A rocker under a delivery robot turns a few degrees each way on a fixed 20 mm pin. We need the piece that joins its two steel plates and holds its bearings.

Each plate is 10 mm thick and has a 32.4 mm hole. Their middles lie 13 mm to either side of the rocker's centre, and both must end up rigidly fixed to your part. The bearings are two flanged composite bushes, 20 mm bore and 23 mm outside, pressed in from the ends; each reaches 10 mm in and has a 30 mm flange. Washers and circlips follow outside them.

The pivot carries 1.1 kN standing and 2.2 kN over a sill. The wheel pulls 18 mm off centre, which adds up to 25 N m of tilt. The bushes must run in line with each other. Quantity: 240 a year.

Two bushes in line call for one straight bore, and two plates to be welded on call for a weldable steel. The boss is a plain sleeve turned from S355 bar, 32 mm outside, 23 mm inside and 46 mm long.

The plates' outer faces lie 18 mm from the centre. Ending the sleeve at 23 mm leaves 5 mm beyond each for a fillet weld that stays off the end faces. The 32 mm end faces also reach out past the 30 mm flanges.

Length helps against tilt as well. The bushes' middles are about 36 mm apart, so 25 N m becomes some 700 N on each, less than the 1.1 kN that each takes from the sill load.

The wall is 4.5 mm. Welding two plates to it will pull the bore out of true, so the bore is finished by reaming after welding, before the bushes go in. Chamfers of 1.5 mm on the bore's ends lead them in and make room for their flanges. The corner under each flange is rounded, by up to about 1 mm, so it would meet the edge of a 0.5 mm chamfer and hold the flange up to 0.5 mm off the end face. The end faces carry the flanges from 26 mm out to 30 mm, and the bore still grips 8.5 mm of each bush's 10 mm.

The part in CadQuery (millimetres):

```python
"""Pivot boss, its axis along z. z = 0 is one end face; the rocker's centre lies at z = 23."""

import cadquery as cq

BOSS_D = 32
BOSS_L = 46
BUSH_D = 23
BORE_CHAMFER = 1.5  # clears the rounded corner under a bush's flange
PIVOT_BOSS = [(BOSS_D / 2 - 0.5, 0), (BOSS_D / 2, 0.5), (BOSS_D / 2, BOSS_L - 0.5), (BOSS_D / 2 - 0.5, BOSS_L)]
PIVOT_BOSS_BORE = [
    (BUSH_D / 2 + BORE_CHAMFER, 0),
    (BUSH_D / 2, BORE_CHAMFER),
    (BUSH_D / 2, BOSS_L - BORE_CHAMFER),
    (BUSH_D / 2 + BORE_CHAMFER, BOSS_L),
]
SIDE = "XZ"  # sketches in x and z; its normal is -y

boss = (
    cq.Workplane(SIDE)
    .polyline(PIVOT_BOSS + PIVOT_BOSS_BORE[::-1])
    .close()
    .revolve(360, (0, 0), (0, 1))
)

result = boss
```
